When a slide's carriage is taken off its rail, the balls in its open tracks fall out. Something must hold one row of fifteen 5 mm steel balls in place, whichever way the carriage is turned, and never touch them in service.

- Datum: the carriage's middle, lengthwise and across. The ball centres run 30 mm out.
- In the rail, the only free space beyond the balls is a relief 1.6 mm wide, whose bottom lies 33.8 mm out.
- The carriage's plastic ends finish at 48 mm to each side of the middle. A wiper covers them, so nothing may stand proud.
- Each end has a slot, 1.2 wide and 1.8 deep, leading inward to a deeper slot, 2.4 wide. That one's outer wall, 20.2 mm out, can be hooked from 2.1 to 4.2 mm below the end face.
- It is fitted by hand after the balls, without tools or screws.
- 2,000 a year.

Between the balls at 32.5 mm and the relief's bottom at 33.8 there is 1.3 mm. A 1 mm wire with its centre at 33.1 fits, 0.1 mm clear of the balls and 0.2 mm clear of the rail.

It is 301 spring wire with four bends of 2 mm radius: a straight along the row, a leg across each end and a hook at each tip. The legs lie just below the end faces, at 47.45 mm from the middle. The hooks point back inward, reach 3.3 mm deep and so catch 1.2 mm of the wall. They have 0.1 mm of play there, so the wire springs on by hand.

Inward, though, nothing stops them in a slot 2.4 mm wide: its inner wall is at 17.8 mm, 1.3 mm from the hooks. The wire can slide in by its 0.1 mm of clearance and rub on the balls in service. The designer of the plastic ends is therefore asked to narrow that slot to 1.1 mm, with its inner wall at 19.1 mm and its outer wall where it is. The hooks are drawn for this slot, and in it the wire stays at least 0.1 mm clear of both balls and rail. It shouldn't go into ends that still have the wide one.

Is it stiff enough? Fifteen balls weigh about 0.075 N. On a 95 mm span, a 1 mm wire with free ends sags 5 x 0.075 x 95³/(384 x 190,000 x 0.049) = 0.09 mm. The balls stay in their track.

CAD program (OpenSCAD, mm):

```openscad
// Ball retainer. Keeps a row of balls in the block when it is off the rail. The straight lies along X, the hooks toward -Y. The origin is the middle of the straight, 33.1 out from the carriage's middle.

$fn = 96;
eps = 0.001;

// the retainer wire carries its row while the block is turned over
WIRE_D = 1;
WIRE_Y = 33.1;
WIRE_BEND = 2;
HOOK_L = 3.3;
HOOK_PLAY = 0.1;
BLOCK_L = 76;
CAP_T = 10;
// the deeper slot in each end, narrowed: how far out its middle lies, then its length and width; the retainers hook behind its outer wall, and its inner wall keeps them off the balls
HOOK_SLOT_Y = 19.65;
HOOK_SLOT = [14, 1.1];
HOOK_Y = HOOK_SLOT_Y + (HOOK_SLOT[1] - WIRE_D) / 2 - HOOK_PLAY;
RETAINER_HALF = BLOCK_L / 2 + CAP_T - WIRE_D / 2 - 0.05;
HOOK_TIP = BLOCK_L / 2 + CAP_T - HOOK_L;

leg = HOOK_Y - WIRE_Y;
tip = HOOK_TIP;
bend_x = RETAINER_HALF - WIRE_BEND;

// a quarter turn of wire about the origin, from +X to +Y
module bend() {
    rotate_extrude(angle = 90)
        translate([WIRE_BEND, 0])
            circle(d = WIRE_D);
}

// the wire's end at +X: bend, leg, bend and hook
module hook() {
    translate([bend_x, -WIRE_BEND, 0])
        bend();
    translate([RETAINER_HALF, leg + WIRE_BEND - eps, 0])
        rotate([-90, 0, 0])
            cylinder(d = WIRE_D, h = -leg - 2 * WIRE_BEND + 2 * eps);
    translate([bend_x, leg + WIRE_BEND, 0])
        rotate([0, 0, -90])
            bend();
    translate([tip, leg, 0])
        rotate([0, 90, 0])
            cylinder(d = WIRE_D, h = bend_x - tip + eps);
}

module wire() {
    union() {
        rotate([0, 90, 0])
            cylinder(d = WIRE_D, h = 2 * (bend_x + eps), center = true);
        hook();
        mirror([1, 0, 0])
            hook();
    }
}

wire();
```
